- Function: carries torque along a robot's forearm, from a gear to a reducer.
- All positions are from its rear end, z = 0.
- Gear: 50 mm bore, up to z = 34, with a keyway for an 8 × 7 × 20 mm key.
- Ball bearing 6010 (50 × 80 × 16): z = 34 to 50.
- Reducer's input sleeve: 50 mm bore with the same keyway, z = 414 to 454. It is slid on during assembly.
- A second shaft, 28.6 mm across, turns inside this one over its whole length.
- Outside, the narrowest passage is 70 mm.
- 20 N m, 53 N m at peak, both ways, at up to 1,520 rpm.
- Grease at both ends.
- 300 a year.

Another shaft runs through the middle, so this one is a tube. Drawn S355 tube of 50.8 × 6.35 mm needs the least work: it is only 0.8 mm over the 50 mm fits, and its 38.1 mm bore clears the inner shaft by 4.8 mm all round.

Torque hardly loads it: 53,000 × 25.4 / 447,000 = 3.0 MPa. The wall is there for the keys. A 4 mm keyseat in the ground end leaves just under 2 mm of steel below it.

The tube is sawn to 454 mm, keyseated and ground at its ends only. The first 50 mm is ground to 50.012 mm, for a tight fit in bearing and gear. The last 40 mm is ground to 49.98 mm, so that the reducer's sleeve slides on by hand. The length between stays as drawn.

The part in CadQuery (millimetres):

```python
"""Roll shaft. Its rear end, the brief's z = 0, lies at z = 258 here."""

import cadquery as cq

SNUG = 0.02  # interference of a bearing's rings (m5, N7), and play of a pin (g6)
LIGHT = 0.012  # interference of a small bearing's inner ring (k5)

# A parallel key to DIN 6885 A; on its shaft it lies along z, on the +x side.
KEY_WIDE, KEY_LONG, KEY_SUNK = 8, 20, 4
B6010_BORE, B6010_WIDE = 50, 16
ROLL_BEARING_AT = 308 - B6010_WIDE
ROLL_TUBE, ROLL_TUBE_WALL, ROLL_FROM, ROLL_TO, ROLL_SEAT = 50.8, 6.35, 258, 712, 40

bore_r = ROLL_TUBE / 2 - ROLL_TUBE_WALL
journal_r = (B6010_BORE + LIGHT) / 2
seat_r = (50 - SNUG) / 2

# Half section (r, z) of the turned tube
ROLL_SHAFT = [
    (bore_r, ROLL_FROM),
    (journal_r, ROLL_FROM),
    (journal_r, ROLL_BEARING_AT + B6010_WIDE),
    (ROLL_TUBE / 2, ROLL_BEARING_AT + B6010_WIDE),
    (ROLL_TUBE / 2, ROLL_TO - ROLL_SEAT),
    (seat_r, ROLL_TO - ROLL_SEAT),
    (seat_r, ROLL_TO),
    (bore_r, ROLL_TO),
]
shaft = cq.Workplane("XZ").polyline(ROLL_SHAFT).close().revolve(360, (0, 0, 0), (0, 1, 0))

# Key seats, sketched on their floor with local x along the shaft
key_floor = cq.Plane(origin=(50 / 2 - KEY_SUNK, 0, 0), xDir=(0, 0, 1), normal=(1, 0, 0))
ROLL_KEYS = (
    cq.Workplane(key_floor)
    .pushPoints([(ROLL_FROM + 17, 0), (ROLL_TO - 18, 0)])
    .slot2D(KEY_LONG, KEY_WIDE)
    .extrude(KEY_SUNK + 1)
)

result = shaft.cut(ROLL_KEYS)
```
